- Softens the end stop of a tilting chair seat. Four are used, one on each tie that hangs from the seat.
- Each tie is a steel sleeve 12 mm across, standing 56 mm to the side of and 56 mm behind or ahead of the joint's middle.
- The part rests on a 22 mm steel washer. At rest the washer's top is 7.8 mm below a fixed steel plate.
- The sleeve passes through a 16 mm hole in that plate, and the part must meet the plate from below.
- Tilt forward, back or sideways should end at about 4°.
- Load at the stop: about 900 N.
- It must stay in place on the sleeve while the washer and screw are fitted.
- 120,000 a year; dry indoor use.

A flat rubber ring does this job, but only with a sleeve 2 mm shorter than drawn. Its thickness sets where the stop begins: 3 mm leaves 4.8 mm of the 7.8 mm gap. The ring's outer edge meets the plate 56 + 11 = 67 mm from the tilt axis, and 4.8 / 67 is 4.1°.

The outside is 22 mm, the same as the washer, so the rubber is backed over its whole face. Against the plate with its 16 mm hole, that leaves 179 mm² to bear, or 5 MPa at 900 N, but only if the ring lies flat on the plate. At 4.1° just the outer edge touches. The near edge, 56 - 11 = 45 mm from the tilt axis, arrives at 4.8 / 45, or 6.1°, with the outer edge squashed by 2.3 of its 3 mm. So 5 MPa is the least mean pressure, and the outer edge takes more. The stop begins at 4.1°, and the tilt runs on past that as the rubber gives; the steel washer ends it at 7.8 / 67, or 6.7°, at the latest. At 900 N, rubber of about 60 Shore A gives by some 40%, or 1.2 mm at the ring's middle, and the tilt reaches (4.8 + 1.2) / 56, or 6.1°. That misses the 4° asked for. The tie sleeve must be 2 mm shorter, which leaves 5.8 mm between washer and plate. The ring then meets the plate at 2.8 / 67, or 2.4°, 900 N takes the tilt to (2.8 + 1.2) / 56, or 4.1°, and the steel ends it at 5.8 / 67, or 5.0°, at the latest.

The bore is 11.6 mm. Stretched over the 12 mm sleeve, the ring grips and stays put during assembly without glue.

Natural rubber is resilient and suits dry rooms. With two flat faces and no other features, the ring needs no mould: a steel-rule die cuts it from 3 mm sheet.

CAD program (FreeCAD, mm):

```python
"""Buffer. Stretched onto a tie sleeve; it meets the lower plate from below at full tilt."""

import FreeCAD as App
import Part
from FreeCAD import Vector

TIE_D = 12
BUFFER_D, BUFFER_BORE, BUFFER_T = 22, TIE_D - 0.4, 3

result = Part.makeCylinder(BUFFER_D / 2, BUFFER_T).cut(Part.makeCylinder(BUFFER_BORE / 2, BUFFER_T))
Part.show(result)
```
